The lower door of a reagent cabinet has a quarter-turn lock, and this piece is what its cam catches behind. Datum: the lock's axis at the door's front face; x right, y back, z up.

- Locked, the cam points left and reaches x = -30. It is 18 mm high, and its front face lies at y = 29. It swings in from the right.
- The only support nearby is a shelf's front lip, 1.5 mm sheet, with its rear face at y = 26.5. It runs from z = 60 up to the shelf at z = 90.
- A 100 N tug at the handle, 310 mm from the hinge, gives 100 x 310 / 259 = 120 N at the lock.
- Bottles slide out forward underneath. Their bodies reach z = -32, and their caps and hoses leave free only the lane from x = -65 to -19.
- One to a cabinet, 600 cabinets a year; solvent vapour.

The cam sits 60 mm below the nearest support, so the keeper is a hanging arm that has to resist bending. It is cut by laser from 1.5 mm DC01, folded once, welded behind the shelf's lip and to the shelf's rear flange, and powder coated with the cabinet.

The arm is 100 mm long. Its upper 28 mm lie against the lip, and its lower end is 12 mm under the lock's axis, 3 mm past the cam. At 22 mm wide it stands between x = -45 and -23: the cam overlaps it by 7 mm, and the next bottle cap passes with more than 4 mm to spare. Its rear face is 1 mm in front of the cam, so the lock turns freely.

A tug bends it with 120 x 60 = 7,200 N mm. A flat strip has a section modulus of 22 x 1.5² / 6 = 8 mm³ and would see about 870 MPa. The 28 mm flange along one edge raises it to about 300 mm³, or 24 MPa. That flange is on the left, because the cam swings in from the right. The cam therefore bears 18 mm to the side of it and twists the arm with 120 x 18 = 2,160 N mm: about 59 MPa of shear, or 105 MPa together with the bending. DC01 yields at 140 MPa or more, so the arm itself holds.

The lip alone would not. About the shelf's fold the tug has 120 x 90 = 10,800 N mm, and even spread over 50 mm of the 1.5 mm lip that is 10,800 x 6 / (50 x 1.5²) = 576 MPa, four times that yield: the lip would bend forward. So the top 28 mm of the arm's flange run on under the shelf as a rib, in the free lane between the caps and hoses, and are welded to the shelf's rear flange, whose front face is at y = 286.5. The rib ends 0.5 mm short of it, so that the keeper goes in between lip and rear flange, and the weld fills the gap. These two then take the moment as a pair of forces of 10,800 / 260 = 42 N, and the rib sees 10,800 / (1.5 x 28² / 6) = 55 MPa.

The part in OpenSCAD (millimetres):

```openscad
// Lock keeper, placed from the cabinet's front left corner on the floor; the brief's datum is at LOCK_AT.

$fn = 96;

T = 1.5;
LOCK_AT = [443, 0, 398];
CAM_REACH = 30;
SHELF_Z = 490;
SHELF_Y = [25, 288];
RIB_H = 28;
RIB_GAP = 0.5;  // to the shelf's rear flange; the weld fills it

// Points of an arc about c, from angle a to angle b.
function arc(c, r, a, b, n = $fn / 4) =
    [for (i = [0 : n]) let (w = a + (b - a) * i / n) c + r * [cos(w), sin(w)]];

// A sheet along x with a flange folded toward +y at its left side, to the outside height high, at a radius of t.
module pan(width, length, high, t = T) {
    zone = 2 * t;
    linear_extrude(length)
        polygon(concat(
            arc([zone, zone], zone, 180, 270),
            [[width, 0], [width, t]],
            arc([zone, zone], t, 270, 180),
            [[t, high], [0, high]]
        ));
}

x = LOCK_AT[0] - CAM_REACH + 7;
y = SHELF_Y[0] + T;
z = LOCK_AT[2] - 12;

translate([x - 22, y, z])
    union() {
        pan(22, SHELF_Z - 4 - z, 28);
        // The rib starts inside the flange's top and runs on under the shelf to the shelf's rear flange.
        translate([0, 20, SHELF_Z - 4 - RIB_H - z])
            cube([T, SHELF_Y[1] - T - RIB_GAP - y - 20, RIB_H]);
    }
```
